Eight iron yokes stand round an induction coil, and three M20 bolts press each of them inward from the earthed cage. This part passes on a bolt's thrust but no current. If the mica in front of a yoke breaks down, the yoke takes the coil's 2400 V.

On the yoke sits a steel socket with a cup 40 mm across and 12 deep. On the bolt's side a loose steel disc, 24.8 across and 6 thick, spreads the thrust and must not fall out while the bolt is backed off a little. From the cup's floor to the nearest nut on the cage are 100.

The bolt is set to 30 Nm, about 7.5 kN. At full tilt with a frozen charge, an estimated 47 kN leans on six bolts at 31.5 degrees, which adds 9 kN each. Call it 17 kN.

It is warm and dusty there. 24 per furnace, 1440 a year.

The part is mainly squeezed, and has to keep two steel parts apart. Phenolic laminate does both. It is turned from rod, which needs no mould.

It is a thick cup, 39.8 across and 36 high. The outside slips into the 40 socket with 0.2 of play, so it can be changed by hand.

The mouth is 25 across and 14 deep. The disc takes 6 of that, and the bolt's tip enters the other 8, so the disc stays trapped and the bolt can't slide off sideways.

Under the disc are 22 of solid laminate. With 12 in the socket, 24 stands out, and the way over the surface from socket to mouth is just over 30, which leaves a margin for dust.

Pressure is highest under the disc: 17 kN / 483 mm² = 35 MPa. On the socket's floor it is 14 MPa. The outer rim has a 1.5 chamfer.

CAD program (FreeCAD, mm):

```python
"""Bolt insulator."""

import FreeCAD as App
import Part
from FreeCAD import Vector

SEAT_PLAY = 0.2  # comes off a turned piece that is slipped into a hole
INSULATOR = (40, 36, 14)
THRUST_DISC = (25, 6)


def cup(d, high, deep, bore):
    body = Part.makeCylinder(d / 2, high - 1.5)
    rim = Part.makeCone(d / 2, d / 2 - 1.5, 1.5, Vector(0, 0, high - 1.5))
    pocket = Part.makeCylinder(bore / 2, deep + 1, Vector(0, 0, high - deep))
    return body.fuse(rim).cut(pocket).removeSplitter()


result = cup(INSULATOR[0] - SEAT_PLAY, *INSULATOR[1:], THRUST_DISC[0])
Part.show(result)
```
